We need a shaft for a racing drone's outrunner motor, 4,000 a year. It turns at 38,000 rpm, carries the rotor and centres the propeller.

Heights are from the motor's mounting face:
- Two ball bearings, 2 mm bore, with inner rings 2.9 mm outside. The outermost faces of the pair are at -0.6 and 7.5 mm. The shaft must slip into them.
- Rotor: a hub with a 2 mm H6 bore from 8.5 to 10.5 mm, pressed on from above. It must stop at exactly 8.5 mm.
- Propeller: sits on the hub at 10.5 mm, 5 mm high, with a 1.55 mm bore.
- Under the lower bearing lie an O-ring, squeezed to 0.5 mm, and a 0.3 mm shim. The shaft must hold both up.
- The arm below is open to -3 mm.

Thrust pulls the rotor upward with 3.4 N. Torque goes from rotor to propeller without passing through the shaft. Outdoor use, dry.

Thrust is small, so fits and positions settle this shaft. It is turned from 420 stainless, hardened, then ground on the journal, the press seat and the pilot.

The journal is 1.994 mm, which slips into the bearings. Above it a 2.8 mm collar fills the space from 7.5 to 8.5 mm. It stands on the upper bearing's inner ring without reaching past it, and its top face stops the rotor at the right height. The seat is 2.014 mm, a press fit in the hub, with a short cone to lead it in. The pilot is 1.5 mm across and 4 mm long, so it stays inside the propeller's hub.

The shim ends at -1.4 mm. A groove just there, 1.5 mm in diameter and 0.5 mm wide, takes a standard 0.4 mm clip. The thrust stresses its core with only 3.4 / 1.77 = 2 MPa. The shaft ends at -2.6 mm, inside the arm's thickness.

The model, in CadQuery:

```python
"""Motor shaft. A journal for the bearings, a collar, a press seat for the bell with a cone to lead it in, and the propeller's pilot."""

import cadquery as cq

FLANGE_T = 0.6
STATOR_H = 4
STATOR_Z = 3.5
BELL_UNDER = 8.5
SEAT_Z = 10.5
SHAFT_D, SHAFT_PRESS, PILOT_D, PILOT_H = 2, 0.014, 1.5, 4  # T-mount: 1.5 pilot, two M2 at 5
JOURNAL_PLAY = 0.006  # the shaft slips into its bearings
SHAFT_SEAT_D, JOURNAL_D = SHAFT_D + SHAFT_PRESS, SHAFT_D - JOURNAL_PLAY
COLLAR_D, SHAFT_END = 2.8, -2.6  # the shaft's collar stops the bell and stands on the upper bearing
O_RING_ROOM = 0.5
SHIM_T = 0.3
CLIP_T = 0.4
GROOVE_D = 1.5
GROOVE_W = 0.5
STATOR_TOP = STATOR_Z + STATOR_H
SHAFT_STEP = SEAT_Z
SHAFT_TOP = SEAT_Z + PILOT_H
SHAFT_CHAMFER = 0.15
SHIM_Z = -FLANGE_T - O_RING_ROOM - SHIM_T
GROOVE_Z = SHIM_Z - CLIP_T


def turned(points):
    """A half section (radius, z), revolved about z."""
    return cq.Workplane("XZ").polyline(points).close().revolve(360, (0, 0), (0, 1))


def make_tube(outside, bore, height):
    return cq.Workplane("XY").circle(outside / 2).circle(bore / 2).extrude(height)


journal, collar, seat, pilot = JOURNAL_D / 2, COLLAR_D / 2, SHAFT_SEAT_D / 2, PILOT_D / 2
shaft = (
    turned([(0, SHAFT_END), (journal, SHAFT_END), (journal, STATOR_TOP), (collar, STATOR_TOP), (collar, BELL_UNDER), (seat, BELL_UNDER),
            (seat, SHAFT_STEP - seat + pilot), (pilot, SHAFT_STEP), (pilot, SHAFT_TOP), (0, SHAFT_TOP)])
    .faces("<Z or >Z").edges("%CIRCLE").chamfer(SHAFT_CHAMFER)
    .cut(make_tube(SHAFT_D + 1, GROOVE_D, GROOVE_W).translate((0, 0, GROOVE_Z)))
)

result = shaft
```
